The spray pump must be able to draw a 400 L tank nearly dry. You are designing the pipe inside the tank, from the outlet socket to the sump.

Start from the centre of the socket's inner end. The socket is 38 mm across with a 20 mm bore, and its axis is level. The tank floor lies 23 mm below that axis. The sump's centre is 434 mm along it. The sump is a round dish, 130 mm wide at the floor and about 80 mm wide at its flat bottom, which lies 62 mm below the axis.

The pump draws 37 L/min, with up to 0.3 bar of suction. The liquid may hold copper or sulphur, and it surges when the machine turns. Nobody can reach the pipe once the tank is closed. 300 a year.

Nobody can service this pipe, so it is one piece of 304, with no joint except the weld at the socket.

I take 23 × 1.5 mm tube. Its 20 mm bore continues the socket's without a step, and 37 L/min flows at 2 m/s. The 1.5 mm wall easily stands the suction.

The pipe runs level, 11.5 mm clear of the floor, then dips into the sump with one 45 degree bend. A radius of 70 mm, three times the tube's diameter, bends on ordinary tooling without flattening. The mouth's centre ends 434 mm along and 50 mm down.

Both ends are cut square. Because the mouth slants, its lower lip sits 4 mm above the sump's bottom while the rest stays open to the flow. Air gets in once the upper lip is bare, 20 mm above the bottom. Drawn slowly, the tank then holds only about 0.1 L. At the full 37 L/min air comes sooner: to pass that flow over the sump's 408 mm edge, the liquid must stand about 9 mm deep on the floor, which over 0.88 m² is 8 L. These last 8 L, 2% of the tank, reach the pump mixed with air as they run into the sump, and the spray falters. A whirl over the mouth could let air in earlier still: at 2 m/s into a 20 mm bore, the usual intake rule asks for some 220 mm of liquid above the mouth to rule it out. So the first tank must be pumped down at full flow and watched; if a whirl draws air, the sump needs a plate that breaks it before more tanks are closed. After welding the pipe is passivated, as paint inside the tank would flake into the filter.

The part in FreeCAD (millimetres):

```python
"""Pickup pipe. Draws from the bottom of the sump."""

import math

import FreeCAD as App
import Part
from FreeCAD import Vector

TANK_W = 900
SOCKET_L = 22
SOCKET_OUT = 6
PICKUP_PIPE = (23, 1.5)
PICKUP_BEND = 70
PICKUP_DROP = 50


def bent(start, corner, end, radius):
    """A line through points, with an arc at its corner."""
    back = (start - corner).normalize()
    ahead = (end - corner).normalize()
    half = back.getAngle(ahead) / 2
    setback = radius / math.tan(half)
    arc_start = corner + back * setback
    arc_end = corner + ahead * setback
    arc_mid = corner + (back + ahead).normalize() * (radius / math.sin(half) - radius)
    return Part.Wire([
        Part.LineSegment(start, arc_start).toShape(),
        Part.Arc(arc_start, arc_mid, arc_end).toShape(),
        Part.LineSegment(arc_end, end).toShape(),
    ])


def pipe(stock, radius, corner, end):
    """A pipe inside the tank, from the end of its socket."""
    start = Vector(0, 0, 0)
    path = bent(start, corner, end, radius)
    outer, inner = [
        path.makePipeShell([Part.Wire(Part.Circle(start, corner, r).toShape())], True, False)
        for r in (stock[0] / 2, stock[0] / 2 - stock[1])
    ]
    return outer.cut(inner)


PICKUP_L = TANK_W / 2 + SOCKET_OUT - SOCKET_L

result = pipe(
    PICKUP_PIPE,
    PICKUP_BEND,
    Vector(PICKUP_L - PICKUP_DROP, 0, 0),
    Vector(PICKUP_L, 0, -PICKUP_DROP),
)
Part.show(result)
```
